A light classroom robot needs 4,000 of these drive wheels a year, each carrying about 3 N and up to 0.3 N m when held by hand. Measured from the wheel's mid-plane, a 6 mm D shaft (5.5 mm over its flat, which runs 22 mm from the shaft's end) comes from the inboard side and ends at 0, with an M3 cross hole square to the flat at 15 mm; the gearmotor's nut begins at 26 mm, and pupils must be able to take the wheel off with a screwdriver held square to the axle. Its rubber tyre is 19.4 mm wide with a 66.5 mm bore and an inner rib of 63.5 mm bore, 16 mm wide at the root and 15 at the crest, and should sit stretched by 1.5 mm in diameter.

At 4,000 a year a mould pays, and ABS is stiff enough for 3 N. The tyre's bore plus its stretch gives a 68 mm rim with a 65 mm channel, 15 mm wide at the bottom and 16 at the mouth. The channel needs side slides in the mould. A 3 mm web joins rim and hub midway.

The hub reaches 20 mm inboard, 6 mm short of the nut. That puts the screw hole at 15 mm, outside the 20 mm wide rim, where both a slide and a screwdriver reach it. A flat seat 5.5 mm from the axis takes the screw's collar.

The bore is a D. Its flat has no draft, so the wheel runs true when the screw pulls it onto the shaft; only the round side tapers, by 0.5°. At 0.3 N m the loaded half of the flat sees about 10 MPa on average. A lip with a 4.5 mm hole stops the shaft at the mid-plane.

The part in build123d (millimetres):

```python
"""Wheel."""

import math
from build123d import *

UP = (Align.CENTER, Align.CENTER, Align.MIN)
DOWN = (Align.CENTER, Align.CENTER, Align.MAX)
DRAFT, BORE_DRAFT, LEAD_IN = 1, 0.5, 0.3
RIM_D, RIM_BORE, RIM_W, RIM_EDGE = 68, 59, 20, 0.4
WEB, WEB_FILLET = 3, 0.8
BED_D, BED_W, BED_MOUTH = 65, 15, 16  # channel that keeps the tyre on
HUB_D, HUB_BORE = 14, 6
HUB_STOP_D, HUB_STOP_Z = 4.5, 2  # lip that the shaft's end stops on
HUB_REACH, HUB_PLAY, HUB_LEAD_IN = 20, 0.05, 0.5  # inner hub, with a D bore for the 6 mm D shaft, which carries the torque
HUB_SCREW_Z = -15
HUB_SEAT, HUB_SEAT_L = 5.5, 10  # flat for its collar
SHAFT_D = 6
SHAFT_FLAT = 2.5
M3_CLEAR = 3.4


def lean(length, angle=DRAFT):
    return length * math.tan(math.radians(angle))


def section(*points):
    """Half section (r, z) of a round piece."""
    with BuildSketch(Plane.XZ) as sketch:
        Polygon(*points, align=None)
    return sketch.sketch


def shaft_room():
    """The D bore. Its flat is straight, so that the wheel runs true on it; its round gives the core its draft."""
    with BuildPart() as room:
        Cone((SHAFT_D + HUB_PLAY) / 2 + lean(HUB_REACH, BORE_DRAFT), (SHAFT_D + HUB_PLAY) / 2, HUB_REACH, align=DOWN)
        with Locations((SHAFT_FLAT, 0)):
            Box(HUB_D, HUB_D, HUB_REACH, align=(Align.MIN, Align.CENTER, Align.MAX), mode=Mode.SUBTRACT)
    return room.part


def hub_screw_room(length):
    """The radial screw's hole and seat, from the bore's flat out to the given radius."""
    with BuildPart() as room:
        with Locations((HUB_SEAT, 0, -HUB_REACH)):
            Box(length - HUB_SEAT, HUB_D, HUB_SEAT_L, align=(Align.MIN, Align.CENTER, Align.MIN))
        fillet(room.edges().filter_by(Axis.Y).group_by(Axis.Z)[-1].sort_by(Axis.X)[0], WEB_FILLET)
        with Locations(Location((SHAFT_FLAT, 0, HUB_SCREW_Z), (0, 90, 0))):
            Cylinder(M3_CLEAR / 2, length - SHAFT_FLAT, align=UP)
    return room.part


face, web, hub, bore = RIM_W / 2, WEB / 2, HUB_D / 2, HUB_BORE / 2
rim = [(RIM_BORE / 2 - lean(face - web), web), (RIM_BORE / 2, face), (RIM_D / 2, face), (RIM_D / 2, BED_MOUTH / 2), (BED_D / 2, BED_W / 2)]
with BuildPart() as wheel:
    revolve(section((HUB_STOP_D / 2, 0), (HUB_STOP_D / 2, HUB_STOP_Z), (bore - lean(face), HUB_STOP_Z), (bore, face - LEAD_IN), (bore + LEAD_IN, face),
                    (hub - lean(face - web), face), (hub, web), *rim, *[(r, -z) for r, z in reversed(rim)],
                    (hub, -web), (hub - lean(HUB_REACH - web), -HUB_REACH), (0, -HUB_REACH), (0, 0)), axis=Axis.Z)
    for height, radius in ((web, WEB_FILLET), (face, RIM_EDGE)):
        fillet([edge for edge in wheel.edges().filter_by(GeomType.CIRCLE) if abs(abs(edge.center().Z) - height) < 0.01 and edge.radius > HUB_BORE], radius)
    add(shaft_room(), mode=Mode.SUBTRACT)
    chamfer(wheel.faces().sort_by(Axis.Z)[0].inner_wires()[0].edges(), HUB_LEAD_IN)
    add(hub_screw_room(HUB_D), mode=Mode.SUBTRACT)

result = wheel.part
```
